A toothed belt drives the screw of an electric cylinder from a motor mounted above it. This housing joins the two and houses the belt. Datum: the cylinder's axis in the front face; distances in mm run up and back.
- Cylinder, on the front face: spigot 31.95 × 3; four M6 threads on a 32.5 square, starting 4 inside the cylinder.
- Motor, same face: axis 91.5 up, spigot 39.98 × 2.5. Four M5 screws at 45° on a 63 circle come from the motor's side and reach 15.5 in. It slides 1 up or down to tension the belt.
- Pulleys: 26 across, from 14 to 35 back.
- Shafts: one on each axis, 10 thick where they pass through the front.
- Cover: seam 33 back; M4 screws 22 either side at 0, 45.75 and 91.5 up; 4 mm dowels 21 below and 119 up.
- Belt: 40 N a strand. The cover may pull with 300 N, on the lowest two screws.
- Width 70 at most. 1,500 a year.

The cylinder must stay put while the motor slides, so the two registers differ. The cylinder's is a round 32 bore. The motor's is a slot 40.05 wide and 42.05 long, which guides it sideways and frees it 1 mm each way. Both are milled in one set-up, to keep the shafts parallel. I cut the housing from 6061-T6 bar.

- **Belt room:** 32 wide and 21 deep, 3 mm clear of the pulley rims with the motor in mid-slide. The 12 mm web in front carries the registers.
- **Motor screws:** they pass 5.5 × 7.5 slots into square nuts. Pockets 8.4 wide stop the 8 mm nuts turning, so tension can be reset with the cover closed.
- **Width:** the pockets reach 26.5 from the centreline. The case is 60 wide there; the 56 of its lower part would leave 1.5 mm of wall.
- **Cylinder screws:** a 7 mm floor under the heads gives an M6 × 20 screw 20 − 7 − 4 = 9 mm of thread.
- **Cover threads:** M4, 10 deep. At worst a screw carries 150 N / 8.8 mm² = 17 MPa.

The model, in build123d:

```python
"""Belt housing.

The origin is on the centreline at the housing's foot, in the cover's seam. Y runs up and Z forward, to the front face at Z = 33.
AXIS_Z and MOTOR_Z are heights along Y; the brief's datum is at Y = 26, Z = 33.
"""

from math import cos, radians, sin
from build123d import *

AXIS_Z, CENTRES = 26, 91.5
MOTOR_Z = AXIS_Z + CENTRES
PITCH = {2.5: 0.45, 3: 0.5, 4: 0.7, 5: 0.8, 6: 1}
CLEAR = {2.5: 2.9, 3: 3.4, 4: 4.5, 5: 5.5, 6: 6.6}


def corners(x, y):
    return [(x, y), (-x, y), (-x, -y), (x, -y)]


def polar(r, angle):
    return r * cos(radians(angle)), r * sin(radians(angle))


BOLT_SQUARE = 32.5
BOLTS = corners(BOLT_SQUARE / 2, BOLT_SQUARE / 2)
BORE = 32
SPIGOT_L = 3
CASE_L = 33
CASE_H = 157
CASE_W = 60
WAIST_W = 56
ARCH, KEEL, WAIST_Z, FLARE_Z = 6.5, 2, 61, 81
ROOM_W = 32
ROOM_DEEP = 21
HEAD_SEAT_D, HEAD_FLOOR, SHAFT_HOLE, REGISTER_ROOM = 11, 7, 20, 0.5
TAKE_UP = 1
SQUARE_NUT = 8
NUT_POCKET_W = 8.4
NUT_FLOOR = 9
DOWELS = [(0, 5), (0, 145)]
DOWEL_D = 4
DOWEL_L = 12
CASE_BOLTS = [(x, AXIS_Z + y) for x, y in BOLTS]
COVER_SCREWS = [(x, z) for z in (AXIS_Z, AXIS_Z + CENTRES / 2, MOTOR_Z) for x in (22, -22)]
COVER_TAP = 10
MOUNTS = [polar(63 / 2, 45 + 90 * k) for k in range(4)]
PILOT_SLOT = 40.05
PILOT_L = 2.5


def boss(d, start, end, mode=Mode.ADD):
    with Locations((0, 0, (start + end) / 2)):
        Cylinder(d / 2, abs(end - start), mode=mode)


def bore(d, start, end):
    boss(d, start, end, Mode.SUBTRACT)


def holes(places, d, start, end):
    with Locations(*places):
        bore(d, start, end)


def tapped(places, d, face, depth):
    """Blind threads from a face; a negative depth runs toward -Z."""
    holes(places, d, face, face + depth)
    holes(places, d - PITCH[d], face, face + depth * (1 + 3 * PITCH[d] / abs(depth)))


def slot(length, width, place):
    """An oblong along the Y of its place."""
    with BuildSketch(place) as sketch:
        SlotOverall(length, width, rotation=90)
    return sketch.sketch


def case_section():
    wide, narrow, eaves = CASE_W / 2, WAIST_W / 2, CASE_H - ARCH
    with BuildSketch() as sketch:
        with BuildLine():
            ThreePointArc((-narrow, KEEL), (0, 0), (narrow, KEEL))
            ThreePointArc((wide, eaves), (0, CASE_H), (-wide, eaves))
            for side in 1, -1:
                Line((side * narrow, KEEL), (side * narrow, WAIST_Z))
                TangentArc((side * wide, FLARE_Z), (side * narrow, WAIST_Z), tangent=(0, -1))
                Line((side * wide, FLARE_Z), (side * wide, eaves))
        make_face()
    return sketch.sketch


def belt_room(lowest=AXIS_Z - ROOM_W / 2):
    highest = MOTOR_Z + ROOM_W / 2
    return slot(highest - lowest, ROOM_W, Pos(0, (highest + lowest) / 2))


def take_up_slots(width, length, places=MOUNTS):
    return [slot(length + 2 * TAKE_UP, width, Pos(x, MOTOR_Z + y)).face() for x, y in places]


def nut_pockets():
    return take_up_slots(NUT_POCKET_W, SQUARE_NUT + NUT_POCKET_W)


def pilot_slot():
    return take_up_slots(PILOT_SLOT, PILOT_SLOT, [(0, 0)])[0]


with BuildPart() as part:
    extrude(case_section(), CASE_L)
    extrude(belt_room(), ROOM_DEEP, mode=Mode.SUBTRACT)
    extrude(nut_pockets(), CASE_L - NUT_FLOOR, mode=Mode.SUBTRACT)
    extrude(take_up_slots(CLEAR[5], CLEAR[5]), CASE_L, mode=Mode.SUBTRACT)
    extrude(pilot_slot().moved(Pos(0, 0, CASE_L)), -PILOT_L - REGISTER_ROOM, mode=Mode.SUBTRACT)
    holes([(0, AXIS_Z)], BORE, CASE_L - SPIGOT_L - REGISTER_ROOM, CASE_L)
    holes([(0, AXIS_Z), (0, MOTOR_Z)], SHAFT_HOLE, 0, CASE_L)
    holes(CASE_BOLTS, HEAD_SEAT_D, 0, CASE_L - HEAD_FLOOR)
    holes(CASE_BOLTS, CLEAR[6], 0, CASE_L)
    holes(DOWELS, DOWEL_D, 0, DOWEL_L / 2 + 0.5)
    tapped(COVER_SCREWS, 4, 0, COVER_TAP)

result = part.part
```
